- Function: connects a long rack of optical cells to the short carriage of a slide.
- Datum: the centre of the carriage's top face, which is 56 mm long and 26 mm wide.
- To the carriage: four M3 screws from above, on a 20 mm square.
- To the rack: its flat underside is 270 x 26 mm, with M3 threads 128 mm either side of the centre.
- Below: the slide's end walls reach to 1.2 mm under the carriage's top face, and the overhanging ends pass over them.
- Load: rack and cells together weigh 3 N.
- Place: beside a light beam, with possible drips of medium.
- Required: 200 a year.

What rules this part is the 1.2 mm under its ends: nothing may stand out below. On top, the rack needs a flat seat. So all six screws are countersunk, the four for the carriage from above and the two for the rack from below.

A flat plate of 3.04 mm aluminium is enough. An M3 countersink takes 1.9 mm of it, which leaves 1.2 mm under the head. It is laser cut to 270 x 34 mm with 4 mm corner radii, and anodised black to keep reflections away from the beam.

The plate overhangs the carriage by 107 mm at each end. If half the load, 1.5 N, hung at one rack screw, 100 mm out, the plate alone would sag 1.5 x 100³ / (3 x 69,000 x 80) = 0.09 mm. The rack stiffens it further, so it stays clear of the walls.

CAD program (build123d, mm):

```python
"""Cell carrier."""

from build123d import *

CLEARANCE = {3: 3.4, 4: 4.5, 5: 5.5, 6: 6.6, 8: 9, 10: 11}
DOWN = (0, 0, -1)
CENTRE = [(0, 0)]


def grid(xs, ys):
    return [(x, y) for y in ys for x in xs]


def square(w, l=None, x=0, y=0):
    """The four corners of a hole pattern about (x, y)."""
    return grid((x - w / 2, x + w / 2), (y - (l or w) / 2, y + (l or w) / 2))


def aim(point, way):
    """A place whose z axis points along way, out of the face that it lies on."""
    return Plane(point, x_dir=(1, 0, 0) if abs(way[0]) < 0.9 else (0, 1, 0), z_dir=way).location


def on_top(points, z):
    return [Pos(x, y, z) for x, y in points]


def under(points, z):
    return [aim((x, y, z), DOWN) for x, y in points]


RUNNER_SCREWS = square(20)
CARRIER_T = 3.04
CELL_RACK = (270, 26, 14)
CELL_RACK_SCREWS = [(-128, 0), (128, 0)]


def slab(w, l, z0, z1, at=CENTRE, r=0, mode=Mode.ADD, taper=0):
    with BuildSketch(Plane.XY.offset(z0)) as outline:
        with Locations(*at):
            RectangleRounded(w, l, r) if r else Rectangle(w, l)
    extrude(outline.sketch, z1 - z0, taper=taper, mode=mode)


def drill(d, places, depth):
    with Locations(*places):
        Cylinder(d / 2, depth, align=(Align.CENTER, Align.CENTER, Align.MAX), mode=Mode.SUBTRACT)


def sink(size, places, depth):
    """A clearance hole with the countersink of ISO 10642."""
    drill(CLEARANCE[size], places, depth)
    with Locations(*places):
        Cone(size / 2, 1.12 * size, 0.62 * size, align=(Align.CENTER, Align.CENTER, Align.MAX), mode=Mode.SUBTRACT)


def carriage_sinks(t=CARRIER_T):
    sink(3, on_top(RUNNER_SCREWS, t), t)


with BuildPart() as carrier:
    slab(CELL_RACK[0], CELL_RACK[1] + 8, 0, CARRIER_T, r=4)
    carriage_sinks()
    sink(3, under(CELL_RACK_SCREWS, 0), CARRIER_T)

result = carrier.part
```
